- Propeller for two of a 5-inch quadcopter's four motors; seen from above it turns anticlockwise.
- Thrust: 14 N at 31,000 rpm, with no more than 0.19 N m from the motor.
- Shaft: M5, standing 14.5 above the seat. The seat is 11 across.
- Above the hub: a flanged M5 lock nut, 7 high, flange 11.8, which must engage fully.
- Room: 135 mm diameter, since the frame passes close by.
- It meets grass and branches, and should bend before it shatters.
- Of the shops at hand, the moulder can't fill sections under 1 mm.
- 3,000 a year.

Polycarbonate bends a long way before it breaks, and moulding gives the twisted blades at this number.

Three blades reach 129 mm. Their pitch angle falls from about 25° at 28 mm radius to 19.5° at 50 mm, as the air meets the faster tip more flatly. The sections are aerofoils with a round nose, about 2.2 mm thick where the blade leaves the hub and 1.05 mm at the tip, measured square to the chord. The outer trailing edges end in a 0.5 mm land. That is too thin to fill, so they are moulded thicker and cut back when the bore is reamed to 5.03 mm.

The hub is 7 mm high: with the 7 mm nut that makes 14 of the shaft's 14.5 mm. At 13.4 mm across it covers both seat and nut flange. Six pockets in its top keep the plastic even, so that it doesn't sink as it cools, and leave a rib in line with each blade.

Whether it reaches 14 N within the torque needs a thrust stand.

CAD program (CadQuery, mm):

```python
"""Anticlockwise propeller."""

from math import cos, hypot, radians, sin, tan
import cadquery as cq

HUB_D, HUB_H, HUB_BORE, BLADES, DRAFT = 13.4, 7, 5.03, 3, 1  # reamed for the M5 shaft
BLADE_EDGE = 0.5  # the trailing edge ends in a land that neither tears nor chips
BLADE_ROWS = [(4, 3.2, 5.6, -3.0, 1.4, 2.8, 1.25), (9, 5.2, 6.8, -4.3, 1.0, 2.5, 1.25), (14, 6.1, 7.5, -6.2, 0.7, 2.1, 1), (19, 6.2, 7.6, -7.0, 0.7, 1.8, 0.6), (28, 5.8, 7.0, -6.5, 1.2, 1.6, BLADE_EDGE),
              (40, 5.6, 6.1, -5.3, 1.7, 1.35, BLADE_EDGE), (50, 5.0, 5.3, -4.3, 2.0, 1.2, BLADE_EDGE), (58, 4.0, 4.6, -3.4, 2.2, 1.2, BLADE_EDGE), (62.4, 2.7, 4.0, -3.0, 2.3, 1.15, BLADE_EDGE), (64.6, -0.2, 3.1, -2.7, 2.3, 1.1, BLADE_EDGE)]
BLADE_FULLNESS = [(0, 0), (0.02, 0.36), (0.12, 0.8), (0.32, 1), (0.55, 0.87), (0.8, 0.47), (1, 0)]  # share of the chord, share of the thickness
BLADE_CAMBER = 0.05
HUB_POCKET_R, HUB_POCKET_W, HUB_POCKET_ARC, HUB_POCKET_H = 4.55, 1.3, 20, 4.5


def camber_line(row, share):
    """y and z of a blade section's middle line, from the leading edge (0) to the trailing edge (1)."""
    y0, z0, y1, z1 = row[1:5]
    return y0 + (y1 - y0) * share, z0 + (z1 - z0) * share + 4 * BLADE_CAMBER * hypot(y1 - y0, z1 - z0) * share * (1 - share)


def blade_section(row):
    """An aerofoil: one curve from the trailing edge over the back, round the nose and along the face."""
    thickest, edge = row[5:]
    stations = [(way, share, full) for way, rows in ((1, BLADE_FULLNESS[:0:-1]), (-1, BLADE_FULLNESS)) for share, full in rows]
    points = []
    for way, share, full in stations:
        (y, z), thickness = camber_line(row, share), thickest * full + edge * share * (1 - full)
        points.append((y, z + way * thickness / 2))
    return (
        cq.Workplane("YZ", origin=(row[0], 0, 0))
        .spline(points, parameters=[1 - way * share ** 0.5 for way, share, _ in stations])
        .close()
        .val()
    )


def make_blade():
    return cq.Workplane(obj=cq.Solid.makeLoft([blade_section(row) for row in BLADE_ROWS]))


def pocket_outline(z, width):
    """An arc-shaped slot with round ends, centred on +x."""
    r = width / 2
    inner, outer = HUB_POCKET_R - r, HUB_POCKET_R + r
    c, s = cos(radians(HUB_POCKET_ARC / 2)), sin(radians(HUB_POCKET_ARC / 2))
    tip_x, tip_y = HUB_POCKET_R * c - r * s, HUB_POCKET_R * s + r * c
    return (
        cq.Workplane("XY", origin=(0, 0, z))
        .moveTo(outer * c, -outer * s)
        .threePointArc((outer, 0), (outer * c, outer * s))
        .threePointArc((tip_x, tip_y), (inner * c, inner * s))
        .threePointArc((inner, 0), (inner * c, -inner * s))
        .threePointArc((tip_x, -tip_y), (outer * c, -outer * s))
        .close()
        .val()
    )


def make_hub_pocket():
    floor_w = HUB_POCKET_W - 2 * HUB_POCKET_H * tan(radians(DRAFT))
    outlines = [pocket_outline(HUB_H - HUB_POCKET_H, floor_w), pocket_outline(HUB_H, HUB_POCKET_W)]
    return cq.Workplane(obj=cq.Solid.makeLoft(outlines, True))


def make_anticlockwise_propeller():
    blade = make_blade()
    propeller = cq.Workplane("XY").circle(HUB_D / 2).extrude(HUB_H, taper=DRAFT)
    for k in range(BLADES):
        propeller = propeller.union(blade.rotate((0, 0, 0), (0, 0, 1), k * 360 / BLADES))
    propeller = propeller.cut(cq.Workplane("XY").circle(HUB_BORE / 2).extrude(HUB_H))
    pocket = make_hub_pocket()
    for k in range(2 * BLADES):  # pockets that leave a rib in line with each blade
        propeller = propeller.cut(pocket.rotate((0, 0, 0), (0, 0, 1), (k + 0.5) * 180 / BLADES))
    return propeller


result = make_anticlockwise_propeller()
```
